- Carries air from a laser head's housing forward to a screw-on nozzle, and holds that nozzle.
- Datum: the housing's front face.
- Housing: aluminium, M12 x 1 thread, 10 mm deep. A cross-drilled air gallery starts 9.5 mm behind the face and must stay open.
- Nozzle: its rear face sits 40 mm in front of the datum. It has an M12 x 1 internal thread, 11 mm deep, and a 3 mm outlet.
- Air: dry, 0.1 bar. The lance should cost little pressure.
- The head moves at 250 mm/s in a dusty shop, and weight on it counts.
- Sixty a year.

This is a tube with a thread at each end, so it is turned from 16 mm drawn 6061 bar. Aluminium keeps the moving head light, and anodising protects it.

The 16 mm body is 40 mm long. Its end faces are shoulders that seat on housing and nozzle, so both joints tighten square and the nozzle's place is fixed without measuring.

Each M12 x 1 end is 9 mm long. In the housing it stops 0.5 mm short of the gallery. A 2 mm relief behind each thread lets the shoulder close fully. Both ends are alike, so the lance can't be fitted the wrong way round.

The 6 mm bore has four times the area of the 3 mm outlet, so most of the pressure is spent at the nozzle. It still leaves about 2 mm of wall at the reliefs.

The model, in CadQuery:

```python
"""Air lance."""

import cadquery as cq

RELIEF = 2
LANCE_D = 16
LANCE_L = 40
LANCE_THREAD = 12
LANCE_END = 9
LANCE_BORE = 6

r = LANCE_THREAD / 2
end = [(LANCE_BORE / 2, LANCE_END), (r - 0.8, LANCE_END), (r, LANCE_END - 0.8), (r, RELIEF), (r - 0.8, RELIEF), (r - 0.8, 0), (LANCE_D / 2, 0)]

result = (
    cq.Workplane("XZ")
    .polyline([*[(a, -b) for a, b in end], *[(a, LANCE_L + b) for a, b in reversed(end)]])
    .close()
    .revolve(360, (0, 0, 0), (0, 1, 0))
)
```
